This shaft carries the rotary valve in the floor of a tissue processor's chamber, with the 12 mm basket shaft running through it; solvents and wax at 65 C reach its top, 0.5 bar of vacuum acts on the disc inside 73 mm radius, and 400 are needed a year. Heights are from the floor: the valve disc has a 36 mm bore from 6.5 to 14 mm and is welded to the shaft, a PTFE washer 56 x 40.4 x 1 mm lies on the floor, a bush of 40.08 mm bore sits from -18 to -2 mm, and two M40 x 1.5 nuts between -25 and -44.5 mm clamp an encoder disc at -34 mm, whose 5.8 mm tab reaches in to 16.7 mm radius in line with the valve's port. The basket shaft needs a 12 x 16 x 12 mm bush near each end and a 12 x 22 x 7 mm seal at the top, and its dog, at -51 mm, pushes with up to 25 N m on a 6 x 20 mm pin at 14 mm radius, opposite the port.

Nearly every surface here is round and shares one axis, so the shaft is turned from bar. It is 316 because its top stands in the reagents.

The 40 mm body runs in the bush with 0.08 mm of play. A 54 mm flange rests on the PTFE washer and supports the disc, which is centred on a 35.96 mm spigot above and welded to the shaft, so that it turns and lifts with it. Vacuum lifts the disc with 0.05 x π x 73² = 840 N; the nuts hold this on 23 mm of thread at the lower end.

A 16 mm bore takes both bushes, and opens to 22 mm over the top 7 mm for the seal.

The dog's push comes to 25 / 0.014 = 1.8 kN. The pin therefore sits in a reamed press-fit hole 11 mm deep, with 3 mm of metal left towards the bore.

A 6 mm slot, open at the lower end and 14 mm long, lets the encoder disc slide on and ends 2 mm above it. As the welding jig lines it up with the port, the encoder can fit in only one position.

The part in OpenSCAD (millimetres):

```openscad
// Hollow shaft.

$fn = 96;

eps = 0.01;

TIGHT = 0.03;  // the seats of pressed pins are reamed so much under size
DISC_RECESS = 6.5;
DISC_TOP = 14;
HOLLOW_END = -46;
STOP_R = 14;
INDEX_SLOT = [16.5, 26, -3, 3, 2.55];  // in line with the disc's port
INDEX_DEPTH = 14;
HOLLOW_SHAFT = [
    [8, HOLLOW_END], [19, HOLLOW_END], [20, HOLLOW_END + 1], [20, 1], [27, 1], [27, DISC_RECESS],
    [17.98, DISC_RECESS], [17.98, DISC_TOP], [11, DISC_TOP], [11, 7], [8, 7]
];


module rect(u0, u1, v0, v1, r) {
    offset(r = r)
        offset(delta = -r)
            translate([u0, v0])
                square([u1 - u0, v1 - v0]);
}


difference() {
    rotate_extrude()
        polygon(HOLLOW_SHAFT);

    translate([0, 0, HOLLOW_END - eps])
        linear_extrude(INDEX_DEPTH + eps)
            rect(INDEX_SLOT[0], INDEX_SLOT[1], INDEX_SLOT[2], INDEX_SLOT[3], INDEX_SLOT[4]);

    translate([-STOP_R, 0, HOLLOW_END - eps])
        cylinder(h = 11 + eps, d = 6 - TIGHT);
}
```
